This part holds the fixed axle of a robot's hub motor and slides up and down with it. Heights are from the axle's centre, at mid stroke.

- Axle: 17 mm, with two level flats 15 mm apart and 28.2 mm long. It enters from below and is clamped by a keeper with two M6 screws 32 mm apart.
- Guides: two upright 12 mm rods, 52 mm ahead of and behind the axle, in ball bushings 21 mm across and 57 mm long.
- Springs: one round each rod, 46 N and 60.5 mm long on a 2.5 mm washer, under a bridge at 166 mm.
- Base plate: from 20 to 26 mm up, with a notch 58 mm wide. Travel is 12 mm each way, ended by 5 mm rubber pads.
- Brake: 76 mm, against the outer face, with M4 threads 14 mm to each side, 30 mm up.

The tyre is 55 mm outboard. At worst it carries the whole robot, 481 N. We build 400 a year.

Alignment rules this part: the axle must lie square to both rods. So it is milled from 6061-T6, with both bushing seats bored in one set-up.

Seen from the side it is a profile 28 mm thick, as long as the axle's flats allow. A 44 mm neck passes the 58 mm notch with 7 mm each side. Above it, arms 136 mm wide hold the bushings in 21.02 mm bores; below, lugs 84 mm wide reach under the plate. Arms start at 43 mm and lugs end at 3 mm, which leaves 12 mm of travel past the pads. The arms end at 103 mm, where the washers and springs begin.

The axle seats in a 17 mm slot open below. The carrier's underside stops 0.2 mm short of the lower flat, so the keeper grips the axle first.

The worst load gives 481 N × 55 mm = 26 N m, under 10 MPa in the neck even beside the counterbored brake holes.

CAD program (build123d, mm):

```python
"""Wheel carrier."""

import math
from functools import cache
from build123d import *

clear = {3: 3.4, 4: 4.5, 5: 5.5, 6: 6.6}  # clearance holes
pad_t = 5
lead_in = 0.5
plate_t = 6
plate_z = 90
bay_z = plate_z + plate_t
post_thread = 17
tyre_r = 70
axle_flats = 15
brake_screws = [(-14, 30), (14, 30)]
stroke = 12
guide_y = 52
bush_d, bush_l, bush_relief = 21, 57, 14  # LM12LUU
bush_seat_d = bush_d + 0.02  # H7: the bushing slides in, and the spring's seat shuts it in
carrier_t, neck_w, lug_w, arm_w, saddle_w, inner_r = 28, 44, 84, 136, 70, 5.5
axle_slot_w, axle_slot_r, keeper_nip, counterbore = 17, 4.25, 0.2, (8, 4.5)
lug_top = plate_z - tyre_r - stroke - pad_t
arm_z = bay_z - tyre_r + stroke + pad_t
arm_top = arm_z + 60
saddle_z = arm_z + 18
keeper_screw_y = 16


def carrier_outline():
    """A slot for the axle, two lugs for the upper stop, a neck through the base plate, and two arms for the bushings."""
    seat, bottom = axle_flats / 2, keeper_nip - axle_flats / 2
    half = [(axle_slot_w / 2, seat), (axle_slot_w / 2, bottom), (lug_w / 2, bottom), (lug_w / 2, lug_top), (neck_w / 2, lug_top), (neck_w / 2, arm_z),
            (arm_w / 2, arm_z), (arm_w / 2, arm_top), (saddle_w / 2, arm_top), (saddle_w / 2, saddle_z)]
    with BuildSketch(Plane.YZ) as outline:
        Polygon(*half, *[(-y, z) for y, z in reversed(half)], align=None)
        fillet([v for v in outline.vertices() if math.isclose(v.Y, seat)], axle_slot_r)
        fillet([v for v in outline.vertices() if math.isclose(abs(v.X), neck_w / 2) or math.isclose(v.Y, saddle_z)], inner_r)
        chamfer([v for v in outline.vertices() if v.Y < bottom + 0.1 or abs(v.X) > lug_w / 2 - 0.1 or v.Y > arm_top - 0.1], lead_in)
    return outline.sketch


@cache
def make_wheel_carrier():
    with BuildPart() as carrier:
        extrude(carrier_outline(), carrier_t / 2, both=True)
        with Locations((0, -guide_y, arm_top), (0, guide_y, arm_top)):
            CounterSinkHole(bush_seat_d / 2, bush_seat_d / 2 + lead_in, bush_l, 90)
            Hole(bush_relief / 2)
        with Locations(*[Pos(0, s * keeper_screw_y, keeper_nip - axle_flats / 2) * Rot(180, 0, 0) for s in (-1, 1)]):
            Hole(3, post_thread)
            Hole(2.5, post_thread + 3)
        with Locations(*[Pos(-carrier_t / 2, y, z) * Rot(0, -90, 0) for y, z in brake_screws]):
            CounterBoreHole(clear[4] / 2, counterbore[0] / 2, counterbore[1])
    return carrier.part


result = make_wheel_carrier()
```
